This is the fixed part of an outrunner motor: it carries stator and bearings, and stands on a drone's arm. Heights are from the arm's top face, on the motor's axis.

- **Arm:** four M3 screws on a 19 mm circle, at 45° to the arm's length, come up and stand 3 mm above the face. A 7.25 mm hole lies in the middle. Air can pass through a window 9 to 20 mm from the axis, toward the arm's tip, and through a notch in each side that comes to 8.7 mm from the axis.
- **Bearings:** two of 5 x 11 x 5, at heights 2 to 7 and 18 to 23. The propeller's thrust pushes the lower one upward; a light preload pushes the upper one down.
- **Stator:** bore 14, from 8 to 23. Its coils and the links between them hang down to 5.4.
- **Rotor:** a ring with a 34.2 mm bore turns outside, down to 5.5. The air gap is 0.3 mm, so stator and bearings must share one axis.
- **Leads:** three, 2.8 thick, leave side by side along the arm.

Loads: 45 N upward, and 0.9 N m on the stator. Cooling air should get in from below. 4,000 a year.

The 0.3 mm air gap decides the process. The upper bearing's seat and the stator's are turned in one chucking, and the lower seat is bored while the part is held on the stator's. Windows and threads are milled afterwards. Aluminium 7075-T6 keeps the thin tube strong; it is anodised.

Each bearing sits against a shoulder of the 9.5 mm bore. The lower one takes the 45 N.

The tube's wall is only 1.5 mm round the upper bearing, and a press fit there would pinch it. So the stator is pressed on 14.04 mm up to height 17, and only bonded above, on 13.96. That bond alone sees 0.9 N m / 7 mm / 237 mm² ≈ 0.5 MPa.

The flange is 35 across and 4 thick. It stays 1.4 under the coils' links and gives the screws 3 mm of thread. Of the four windows between the screws, three admit air; the fourth lies over the arm and, with a 10 mm notch, lets the leads out.

The part in build123d (millimetres):

```python
"""Motor base."""

import math
from build123d import *

MOTOR_PCD = 19
STATOR_H = 15
STATOR_Z = 8
STATOR_BORE = 14
BOND = 0.02
BEARING_D = 11
BEARING_W = 5
BEARING_SEAT = BEARING_D - 0.01
LOW_BEARING_Z = 2
Z_TUBE = STATOR_Z + STATOR_H
HIGH_BEARING_Z = Z_TUBE - BEARING_W
BASE_D, BASE_FOOT_D, BASE_T, BASE_RIM, BASE_STEP_D, BASE_BORE = 35, 29, 4, 1.5, 15.4, 9.5
STATOR_SEAT, STATOR_PILOT, STATOR_SEAT_TOP = STATOR_BORE + 0.04, STATOR_BORE - 2 * BOND, HIGH_BEARING_Z - 1  # pressed below the upper bearing, and only bonded round it
BASE_WINDOW = [(8.4, -3.6, 1.7), (13.1, -8.3, 1.7), (16.6, 0, 12), (13.1, 8.3, 1.7), (8.4, 3.6, 1.7)]
BASE_NOTCH = 10
LEAD_IN = 0.3
UP = (Align.CENTER, Align.CENTER, Align.MIN)


def outline(corners):
    """A polygon with a radius at each corner."""
    points, bends = [Vector(x, y) for x, y, _ in corners], []
    for k, (corner, (_, _, radius)) in enumerate(zip(points, corners)):
        back, ahead = (points[k - 1] - corner).normalized(), (points[(k + 1) % len(points)] - corner).normalized()
        half = math.radians(back.get_angle(ahead)) / 2
        reach, sag = radius / math.tan(half), radius / math.sin(half) - radius
        bends.append((corner + back * reach, corner + (back + ahead).normalized() * sag, corner + ahead * reach))
    edges = []
    for k, bend in enumerate(bends):
        edges.append(Edge.make_line(bends[k - 1][2], bend[0]))
        if corners[k][2]:
            edges.append(Edge.make_three_point_arc(*bend))
    face = Face(Wire(edges))
    return face if face.normal_at().Z > 0 else -face


def turned(profile):
    """The section of a round piece from (diameter, z) corners."""
    with BuildSketch(Plane.XZ) as section:
        Polygon(*[(d / 2, z) for d, z in profile], align=None)
    return section.sketch


low_seat = LOW_BEARING_Z + BEARING_W
outside = [(BASE_FOOT_D, 0), (BASE_D, BASE_T - BASE_RIM), (BASE_D, BASE_T), (BASE_STEP_D, BASE_T), (BASE_STEP_D, STATOR_Z), (STATOR_SEAT, STATOR_Z),
           (STATOR_SEAT, STATOR_SEAT_TOP), (STATOR_PILOT, STATOR_SEAT_TOP + LEAD_IN), (STATOR_PILOT, Z_TUBE - LEAD_IN), (STATOR_PILOT - 2 * LEAD_IN, Z_TUBE)]
inside = [(BEARING_SEAT + 2 * LEAD_IN, Z_TUBE), (BEARING_SEAT, Z_TUBE - LEAD_IN), (BEARING_SEAT, HIGH_BEARING_Z), (BASE_BORE, HIGH_BEARING_Z), (BASE_BORE, low_seat), (BEARING_SEAT, low_seat),
          (BEARING_SEAT, LEAD_IN), (BEARING_SEAT + 2 * LEAD_IN, 0)]
with BuildPart() as base:
    revolve(turned(outside + inside), Axis.Z)
    window = outline(BASE_WINDOW)
    for k in range(4):
        extrude(window.rotate(Axis.Z, 90 * k), BASE_T, mode=Mode.SUBTRACT)
    with Locations((-BASE_D / 2, 0)):  # way out for the leads
        Box(7, BASE_NOTCH, BASE_T, align=UP, mode=Mode.SUBTRACT)
    with PolarLocations(MOTOR_PCD / 2, 4, 45):
        Cylinder(1.5, BASE_T, align=UP, mode=Mode.SUBTRACT)

result = base.part
```
